Enclose a power module and hold its terminals. Origin: base centre; heights from the heat sink.

- Baseplate: 106.4 x 61.4 mm, top at 3 mm, glued joint. It holds liquid gel to 17 mm.
- Four brass bushes on 93 x 48 mm, put through the plate and flared under it, rise to 6.7 mm. Above the plate: flange 10 mm, neck 8.6 mm, collar 9.6 mm; flange and collar are 1 mm thick. M6 bolts with 12 mm washers come from above.
- Upright copper strips enter from below, up to 1 mm out of place: 16 x 1.5 mm at (0, -10) and (29, -10); 9 x 0.8 mm at (-20, -25.8) and (-44, -5.8). Epoxy fixes them. They fold towards +y at heights 34 and 24 mm.
- Under the folds, 10 and 5.8 mm from the strips: ISO 4032 nuts, M6 and M4. Screw tips reach 24.5 and 16.8 mm height.
- Spare M4 place at (-27, 21), also for pouring gel.

The 16 mm strips need 20 mm surface distance and take 100 N. UL 94 V-0; 50,000 yearly.

Many pockets in one insulating shell call for injection moulding. Flame-retardant PBT with 30% glass is stiff and meets V-0. The brass bushes are moulded in and stand 0.2 mm above the 6.5 mm ears, so washers press on brass.

Walls are mostly 2 mm, with 0.5 to 1 degree of draft. Corner recesses clear the washers by 1 mm.

Each strip gets a sleeve with 0.4 mm play for epoxy. It widens downward, so a pull wedges the resin, and ends in a funnel that catches 1.4 mm each way. Sleeves reach down to 16 mm, into the gel, so no live metal is bare inside.

Hexagon pockets stop the nuts turning, over blind wells for the screw tips. Between the main tabs a groove 6.8 mm wide and 5.3 mm deep lengthens the 13 mm surface path to about 23 mm.

The spare pocket stands on an island with a trench on three sides. A 4.5 mm hole in its floor admits the gel. A rebate round the foot of the wall takes the glue.

The model, in build123d:

```python
"""Housing."""

from types import SimpleNamespace as Sizes
from build123d import *

BASE_T = 3
BASE_R = 5
FIX_X, FIX_Y, FIX_D = 93, 48, 6.4
SINK_D = 9
CASE_L, CASE_W, WALL, DRAFT = 106, 61, 2, 1
EAR_Z, DECK_Z, TOWER_Z = 6.5, 24, 34
SEAM_H, SEAM_DEPTH = 0.5, 0.6  # rebate for the bead of silicone glue, which runs inboard of the bushes
RECESS_X, RECESS_Y, RECESS_R = 39.3, 17, 7  # room for the fixing bolts
TOWER_L, TOWER_W, TOWER_R = 49.5, 27, 0.8
GROOVE_W, GROOVE_DEPTH = 6.8, 5.3
LIP_W, LIP_H = 4, 0.5  # raised edge of the towers, behind the tabs' tips
EDGE_R = 0.3
TOWER_WALL, BOSS_WALL, INSIDE_R = 1.6, 1.4, 0.8
ROOF_Z = DECK_Z - WALL
SPARE_X, SPARE_Y = -27, 21  # empty place of an auxiliary collector
TRENCH_W, TRENCH_Y, TRENCH_R = 18.4, (9, 27.5), 3
ISLAND_W, ISLAND_Y = 11.5, 15
TRENCH_DEPTH = 3.5
SLEEVE_Z, SLOT_PLAY, FUNNEL = 16, 0.4, 1
FILLER_D = 4.5
COLLAR_D, MOUTH = 9.6, 0.4
BUSH_Z = EAR_Z + 0.2  # the bolt's washer stays off the plastic
COLLAR_H, NECK_D, SPIGOT_D, FLANGE_D, FLANGE_H = 1, 8.6, 7.4, 10, 1
BUSH_SHORT = 0.2  # the flare stays clear of the heat sink
SUBSTRATE_X = (-18, 18)
MAIN_TAB = Sizes(t=1.5, r=1.5, w=16, hole=6.6, riser=10, tip=8.5, z=TOWER_Z)
SMALL_TAB = Sizes(t=0.8, r=0.8, w=9, hole=4.6, riser=5.8, tip=6, z=DECK_Z)
M6 = Sizes(d=6, flats=10, h=5.2, play=0.3, well=11, turn=30)
M4 = Sizes(d=4, flats=7, h=3.2, play=0.2, well=8.5, turn=0)
WELL_PLAY = 0.6
EMITTER = Sizes(tab=MAIN_TAB, nut=M6, x=0, y=0,
                run_z=14.5, bar_y=(-6.5, 12), legs_x=SUBSTRATE_X, leg_y=15.5, leg_w=12, foot=4.5)
COLLECTOR = Sizes(tab=MAIN_TAB, nut=M6, x=29, y=0,
                  run_z=11.5, bar_y=(-6.5, 9), legs_x=SUBSTRATE_X, leg_y=12.5, leg_w=11, foot=-7)
GATE = Sizes(tab=SMALL_TAB, nut=M4, x=-20, y=-20,
             run_z=12.5, bar_y=(-24, -20.5), legs_x=(-4.6, 4.6), leg_y=-18.8, leg_w=3, foot=-2.4)
SENSE = Sizes(tab=SMALL_TAB, nut=M4, x=-44, y=0,
              run_z=9, bar_y=(-14, -9), legs_x=SUBSTRATE_X, leg_y=-18.2, leg_w=GATE.leg_w, foot=-GATE.foot)
TERMINALS = (EMITTER, COLLECTOR, GATE, SENSE)
TOWER_X = (EMITTER.x + COLLECTOR.x) / 2
POCKETS = [(s.nut, (s.x, s.y, s.tab.z)) for s in TERMINALS] + [(M4, (SPARE_X, SPARE_Y, DECK_Z))]


def band(x, width, span):
    """A rectangle centred on x, between two values of y."""
    with BuildSketch(mode=Mode.PRIVATE) as sketch:
        with Locations((x, sum(span) / 2)):
            Rectangle(width, abs(span[1] - span[0]))
    return sketch.sketch


def case_outline(inset=0):
    """Plan of the housing's wall, with the four corner recesses."""
    with BuildSketch(mode=Mode.PRIVATE) as plan:
        Rectangle(CASE_L - 2 * inset, CASE_W - 2 * inset)
        with GridLocations(CASE_L, CASE_W, 2, 2):
            RectangleRounded(CASE_L - 2 * (RECESS_X - inset), CASE_W - 2 * (RECESS_Y - inset),
                             RECESS_R + inset, mode=Mode.SUBTRACT)
        if inset:
            fillet(plan.vertices().group_by(lambda v: abs(v.X))[-1], WALL)
            fillet(plan.vertices().group_by(lambda v: abs(v.Y))[-1], WALL)
    return plan.sketch


def sleeve_plan(tab, margin=0):
    """A riser's slot seen from above, widened by a margin."""
    with BuildSketch(mode=Mode.PRIVATE) as plan:
        with Locations((0, -tab.riser)):
            Rectangle(tab.w + 2 * (SLOT_PLAY + margin), tab.t + 2 * (SLOT_PLAY + margin))
    return plan.sketch


def riser_slot(tab):
    """From the start of the fold it widens downward, so that a pull wedges the potting tight"""
    with BuildPart(mode=Mode.PRIVATE) as slot:
        with BuildSketch(Plane.XY.offset(tab.z - tab.r)):
            add(sleeve_plan(tab))
        extrude(amount=SLEEVE_Z - tab.z + tab.r, taper=-DRAFT / 2)
        with BuildSketch(Plane.XY.offset(SLEEVE_Z)):
            add(sleeve_plan(tab, FUNNEL))
        extrude(amount=FUNNEL, taper=45)
    return slot.part


def case_hollow():
    """The room inside the housing"""
    with BuildPart(mode=Mode.PRIVATE) as room:
        with BuildSketch(Plane.XY.offset(BASE_T)):
            add(case_outline(WALL))
        extrude(amount=ROOF_Z - BASE_T, taper=DRAFT)
        fillet(room.edges().group_by(Axis.Z)[-1], INSIDE_R)
        # Cored towers
        with BuildSketch(Plane((TOWER_X, 0, ROOF_Z))):
            RectangleRounded(TOWER_L - 2 * TOWER_WALL, TOWER_W - 2 * TOWER_WALL, INSIDE_R)
        extrude(amount=TOWER_Z - DECK_Z, taper=DRAFT)
        with BuildSketch(Plane((TOWER_X, 0, TOWER_Z))):
            Rectangle(GROOVE_W + 2 * TOWER_WALL, TOWER_W)
        extrude(amount=-GROOVE_DEPTH - WALL, taper=DRAFT, mode=Mode.SUBTRACT)
        # Walls and floor of the trench, cored behind the spare pocket
        with BuildSketch(Plane.XY.offset(ROOF_Z)) as pad:
            add(band(SPARE_X, TRENCH_W + 2 * WALL, (TRENCH_Y[0] - WALL, CASE_W / 2)))
            fillet(pad.vertices().group_by(Axis.Y)[0], TRENCH_R + WALL)
            add(band(SPARE_X, ISLAND_W - 2 * WALL, (SPARE_Y + M4.flats / 2 + WALL, CASE_W)), mode=Mode.SUBTRACT)
        extrude(amount=-TRENCH_DEPTH, taper=DRAFT, mode=Mode.SUBTRACT)
        # Bosses round the nut pockets and screw wells, sleeves round the risers
        for nut, top in POCKETS:
            with BuildSketch(Plane(top)):
                RegularPolygon((nut.flats + nut.play) / 2 + BOSS_WALL, 6, major_radius=False, rotation=nut.turn)
            extrude(amount=-nut.h - nut.play - BOSS_WALL, taper=DRAFT, mode=Mode.SUBTRACT)
        for s in TERMINALS:
            with BuildSketch(Plane((s.x, s.y, s.tab.z))):
                Circle((s.nut.d + WELL_PLAY) / 2 + BOSS_WALL)
            extrude(amount=-s.nut.well - BOSS_WALL, taper=DRAFT, mode=Mode.SUBTRACT)
            with BuildSketch(Plane((s.x, s.y, s.tab.z))):
                add(sleeve_plan(s.tab, WALL))
            extrude(amount=SLEEVE_Z - s.tab.z, taper=DRAFT / 2, mode=Mode.SUBTRACT)
            with Locations((s.x, s.y)):
                add(riser_slot(s.tab))
    return room.part


def make_bush():
    """Collar and flange hold the ear between them. The bolt's force, and that of flaring, pass through brass only."""
    flange_z, collar_z = BASE_T + FLANGE_H, BUSH_Z - COLLAR_H
    with BuildPart() as bush:
        with BuildSketch(Plane.XZ) as section:
            Polygon((FIX_D / 2, BUSH_SHORT), (SINK_D / 2 - BUSH_SHORT, BUSH_SHORT),
                    (SPIGOT_D / 2, (SINK_D - SPIGOT_D) / 2), (SPIGOT_D / 2, BASE_T), (FLANGE_D / 2, BASE_T),
                    (FLANGE_D / 2, flange_z), (NECK_D / 2, flange_z), (NECK_D / 2, collar_z),
                    (COLLAR_D / 2, collar_z), (COLLAR_D / 2, BUSH_Z), (FIX_D / 2, BUSH_Z), align=None)
            chamfer(section.vertices().group_by(Axis.X)[0], MOUTH)
        revolve()
    return bush.part


seam_z = BASE_T + SEAM_H
with BuildPart() as case:
    # Body, ears and rim
    with BuildSketch(Plane.XY.offset(seam_z)):
        add(case_outline())
    extrude(amount=DECK_Z - seam_z, taper=DRAFT)
    fillet(case.edges().group_by(Axis.Z)[-1], EDGE_R)
    with BuildSketch(Plane.XY.offset(seam_z)):
        RectangleRounded(CASE_L, CASE_W, BASE_R)
    extrude(amount=EAR_Z - seam_z, taper=DRAFT)
    with BuildSketch(Plane.XY.offset(BASE_T)):
        add(case_outline(SEAM_DEPTH))
    extrude(amount=SEAM_H)
    # Towers and their lip, parted by the creepage groove
    with BuildSketch(Plane((TOWER_X, 0, DECK_Z))):
        RectangleRounded(TOWER_L, TOWER_W, TOWER_R + EDGE_R)
    extrude(amount=TOWER_Z - DECK_Z, taper=DRAFT)
    fillet(case.edges().group_by(Axis.Z)[-1], TOWER_R)
    with BuildSketch(Plane((TOWER_X, (TOWER_W - LIP_W) / 2, DECK_Z))):
        RectangleRounded(TOWER_L, LIP_W, TOWER_R + EDGE_R)
    extrude(amount=TOWER_Z + LIP_H - DECK_Z, taper=DRAFT)
    fillet(case.edges().group_by(Axis.Z)[-1], EDGE_R)
    with BuildSketch(Plane((TOWER_X, 0, TOWER_Z + LIP_H))):
        Rectangle(GROOVE_W, CASE_W)
    extrude(amount=-GROOVE_DEPTH - LIP_H, taper=DRAFT, mode=Mode.SUBTRACT)
    # Creepage trench round the spare place
    with BuildSketch(Plane.XY.offset(DECK_Z)) as trench:
        add(band(SPARE_X, TRENCH_W, TRENCH_Y))
        fillet(trench.vertices().group_by(Axis.Y)[0], TRENCH_R)
        add(band(SPARE_X, ISLAND_W, (ISLAND_Y, CASE_W)), mode=Mode.SUBTRACT)
    extrude(amount=-TRENCH_DEPTH, taper=DRAFT, mode=Mode.SUBTRACT)
    add(case_hollow(), mode=Mode.SUBTRACT)
    # Nut pockets and gel filler
    for nut, top in POCKETS:
        with BuildSketch(Plane(top)):
            RegularPolygon((nut.flats + nut.play) / 2, 6, major_radius=False, rotation=nut.turn)
        extrude(amount=-nut.h - nut.play, taper=DRAFT / 2, mode=Mode.SUBTRACT)
    with Locations((SPARE_X, SPARE_Y, DECK_Z)):
        Hole(FILLER_D / 2)
    # Screw wells, and the mouths of the slots; each tab is folded over the rounded rear edge
    for s in TERMINALS:
        with BuildSketch(Plane((s.x, s.y, s.tab.z))):
            Circle((s.nut.d + WELL_PLAY) / 2)
        extrude(amount=-s.nut.well, taper=DRAFT, mode=Mode.SUBTRACT)
        with BuildSketch(Plane((s.x, s.y, s.tab.z))):
            add(sleeve_plan(s.tab))
        extrude(amount=-s.tab.r, mode=Mode.SUBTRACT)
        rear_y = s.y - s.tab.riser + s.tab.t / 2 + SLOT_PLAY
        fillet(case.edges().sort_by_distance((s.x, rear_y, s.tab.z))[0], s.tab.r - SLOT_PLAY)
    # Moulded round the bushes
    with GridLocations(FIX_X, FIX_Y, 2, 2):
        Hole(NECK_D / 2)
        add(make_bush(), mode=Mode.SUBTRACT)

result = case.part
```
